A camera positioner's column ends in an upright tube of 75 mm outside diameter, bored to 70 mm for the top 17 mm, and this part joins it to the horizontal disc that carries the camera. The disc is 8 mm thick with a central opening of 68 mm; it must sit square and centred on the tube, and nothing may stand above its top face. Six flat cables, together about 18 x 7 mm, climb through the joint with slack, the load is 7.5 kg with a tipping moment of about 5 N m, and under the disc there is room out to 120 mm diameter; 20 are needed a year.

The joint has to centre two bores, stand square and leave its middle open, so I turn a flanged ring from 6061 bar. A spigot of 69.9 mm goes 16 mm into the tube, and one of 67.9 mm rises 3 mm into the disc's opening, well below its top face. Between them, an 8 mm flange of 96 mm diameter stands on the tube's end and gives the disc its seat.

The 56 mm bore lets the cables through with room to move and leaves a 7 mm wall in the lower spigot, enough for four radial M5 threads. Four more M5 threads on an 84 mm circle take countersunk screws through the disc. They sit at 45°, so two pairs stand 59 mm apart, and 5 N m pulls each screw of a pair with only 5,000/59/2 = 42 N. Black anodising finishes it.

The model, in build123d:

```python
"""Column head. The flange between column and base disc"""

from build123d import *

REGISTER = 0.1
EDGE = 0.5
OPENING_D = 68
HEAD_PCD, HEAD_SCREWS = 84, 4
COLUMN_SEAT_D = 70
PLUG_L = 16
PLUG_BORE = 56
HEAD_D, HEAD_T, HEAD_SPIGOT = 96, 8, 3
TUBE_SCREW_ANGLES = (45, 135, 225, 315)


def section(*points):
    """Half section of a turned piece from (radius, height) corners; a third figure chamfers that corner."""
    with BuildSketch(Plane.XZ, mode=Mode.PRIVATE) as half:
        with BuildLine():
            Polyline(*[p[:2] for p in points], close=True)
        make_face()
        for r, z, size in (p for p in points if len(p) == 3):
            chamfer(half.vertices().sort_by_distance((r, z, 0))[0], size)
    return half.sketch


def radial(angle, r, z):
    """A place on a round wall, its z pointing outward."""
    return Rot(0, 0, angle) * Pos(r, 0, z) * Rot(0, 90, 0)


PLUG_R = (COLUMN_SEAT_D - REGISTER) / 2
HEAD_OUTSIDE = [(PLUG_R, -PLUG_L, 1), (PLUG_R, 0), (HEAD_D / 2, 0, EDGE), (HEAD_D / 2, HEAD_T, EDGE), ((OPENING_D - REGISTER) / 2, HEAD_T), ((OPENING_D - REGISTER) / 2, HEAD_T + HEAD_SPIGOT, EDGE)]
HEAD_INSIDE = [(PLUG_BORE / 2, HEAD_T + HEAD_SPIGOT, 1), (PLUG_BORE / 2, -PLUG_L, 1)]

with BuildPart() as head:
    revolve(section(*HEAD_OUTSIDE, *HEAD_INSIDE), Axis.Z)
    with Locations((0, 0, HEAD_T)), PolarLocations(HEAD_PCD / 2, HEAD_SCREWS, 45):
        Hole(5 / 2, HEAD_T)
    with Locations(*[radial(a, PLUG_R, -PLUG_L / 2) for a in TUBE_SCREW_ANGLES]):
        Hole(5 / 2, PLUG_L / 2)

result = head.part
```
